- One of two bars that carry a spraying drone's tank between its landing legs; 600 a year.
- Datum: the bar's middle; x runs along it.
- Legs: 18 mm aluminium tubes with 1.5 mm walls. Their axes cross the bar's axis at x = ±214.6 and lean 20° toward each other going up. The bar is joined to them for good and coated with them.
- Tank brackets: clamps for an 18 mm round, 24 mm wide, at x = -81 and 55.
- Load: full tank, batteries and pump weigh about 16 kg on four brackets. They don't share it evenly: a 2 g landing puts up to 100 N on each.
- Farm chemicals, mud and a rinsing hose.

The legs are aluminium tube, so the same 18 × 1.5 mm tube in 6061-T6 welds to them well and fits the clamps.

Taken as a beam resting on the legs, with 100 N on both brackets, the bar bends most at x = 55: 94 N × 160 mm = 15 N m. Over a section modulus of 296 mm³ that is 51 MPa. The weld softens the ends and also holds them stiff, so they bend too: up to 10 N m if the legs don't give, or 34 MPa. Softened 6061 yields at about 100 MPa, so the ends bear it nearly three times over.

Each end is coped to 18.1 mm at the leg's 20° lean. The bar then hugs the leg all round, and the weld has no wide gap to bridge. A flat end would touch along one line only. An angle plate is all the fixture this takes.

Once both ends are welded the tube is closed, and hot air would blow through the last bit of weld. A 3 mm hole in the middle lets it out. Powder coating follows the welding. Once the bar has cooled from the oven, a drop of polyurethane sealant closes the hole. Left open, it would let in farm chemicals and rinsing water, which can't all drain from a hole in the side and would eat at the bare inside.

CAD program (CadQuery, mm):

```python
"""Tank rail."""

import math
import cadquery as cq

SIDES = (-1, 1)
LEG_D = 18
LEG_WALL = 1.5
LEG_RAKE = 20
LOOP_FOOT = 287
RAIL_H = 199


def leg_x(height):
    return LOOP_FOOT - height * math.tan(math.radians(LEG_RAKE))


def sin(degrees):
    return math.sin(math.radians(degrees))


def cos(degrees):
    return math.cos(math.radians(degrees))


RAIL_HALF, COPE_D = round(leg_x(RAIL_H)) - 1, LEG_D + 0.1

rail = (
    cq.Workplane("YZ")
    .circle(LEG_D / 2)
    .circle(LEG_D / 2 - LEG_WALL)
    .extrude(RAIL_HALF, both=True)
)

for s in SIDES:  # coped to the legs
    leg = cq.Plane(
        origin=(s * leg_x(RAIL_H), 0, 0),
        xDir=(0, 0, 1),
        normal=(-s * sin(LEG_RAKE), cos(LEG_RAKE), 0),
    )
    rail = rail.cut(cq.Workplane(leg).circle(COPE_D / 2).extrude(3 * LEG_D / 2, both=True))

# lets the air out while it is welded; sealed after coating
rail_vent = cq.Workplane("XY", origin=(0, 0, -LEG_D / 2)).circle(3 / 2).extrude(4)

result = rail.cut(rail_vent)
```
